We need 3,000 nuts a year to close the shaft seal of a small air throttle. The shaft is 6 mm, turns and slides 3 mm, and is sealed by a 6 × 1 O-ring at 7 bar. That puts 12 N on the nut.

Depths count from the outer face of the valve body, on which the nut must seat:

- 0 to 2.5 mm: M9 × 0.5 thread
- 2.5 to 3.6 mm: relief, 9.1 mm
- 3.6 to 4.0 mm: cone from 8.5 down to 7.6 mm
- 4.0 to 5.5 mm: smooth 7.6 mm bore, where the O-ring sits

The ring must not be able to creep out of its bore. On the outside, a knob comes within 4 mm of the same face when the throttle is shut. The body has a 13 mm hexagon, and fitters should need only one size of spanner.

The ring is kept in by a 7.5 mm nose that reaches 4.1 mm deep, 0.1 mm into the smooth bore. The ring then has 1.4 mm of length for its 1 mm cord.

The nut must stop on its shoulder, not on its thread. An 8.3 mm relief, 1.2 mm long, lies under the shoulder, and the thread runs from there to 3.5 mm, into the body's own relief. This leaves 1.3 mm of full engagement, or 2.6 turns. It is short but ample for 12 N; the limit is over-tightening, so the nut gets a set torque.

The 6.1 mm bore clears the shaft by 0.05 mm all round and leaves a 0.7 mm wall in the nose. The head is a 13 mm hexagon, 3 mm high, which stays 1 mm clear of the knob. I turn it from C360 brass, mill the hexagon and nickel plate it.

CAD program (FreeCAD, mm):

```python
"""Gland nut."""

import math

import FreeCAD as App
import Part
from FreeCAD import Vector

FINE_GLAND = 0.8
HEX_AF = 13
NUT_H = 3
SHANK_D = 6
NUT_THREAD = (9, 0.5)
NUT_IN = 4.1


def section(outside, inside):
    """The half section between two profiles."""
    points = [Vector(x, d / 2, 0) for x, d in outside + inside[::-1]]
    return Part.Face(Part.makePolygon(points + points[:1]))


def hexagon(across, rotation=30):
    radius = across / 2 / math.cos(math.radians(30))
    angles = [math.radians(rotation + 60 * i) for i in range(6)]
    corners = [Vector(-40, radius * math.cos(a), radius * math.sin(a)) for a in angles]
    return Part.Face(Part.makePolygon(corners + corners[:1])).extrude(Vector(80, 0, 0))


HEX_D = 14.8
GLAND_D = SHANK_D + 2 * FINE_GLAND
NUT_NOSE = 0.6
NUT_RELIEF = 1.2
NUT_OUT = [(-NUT_IN, GLAND_D - 0.1), (NUT_NOSE - NUT_IN, GLAND_D - 0.1), (NUT_NOSE - NUT_IN, 8.3), (NUT_NOSE + 0.35 - NUT_IN, NUT_THREAD[0]),
           (-NUT_RELIEF, NUT_THREAD[0]), (-NUT_RELIEF, 8.3), (0, 8.3), (0, HEX_AF - 0.2), (0.5, HEX_D), (NUT_H - 0.5, HEX_D), (NUT_H, HEX_AF - 0.2)]
NUT_BORE = SHANK_D + 0.1

nut = (
    section(NUT_OUT, [(-NUT_IN, NUT_BORE), (NUT_H, NUT_BORE)])
    .revolve(Vector(0, 0, 0), Vector(1, 0, 0), 360)
    .common(hexagon(HEX_AF))
)

result = nut
Part.show(result)
```
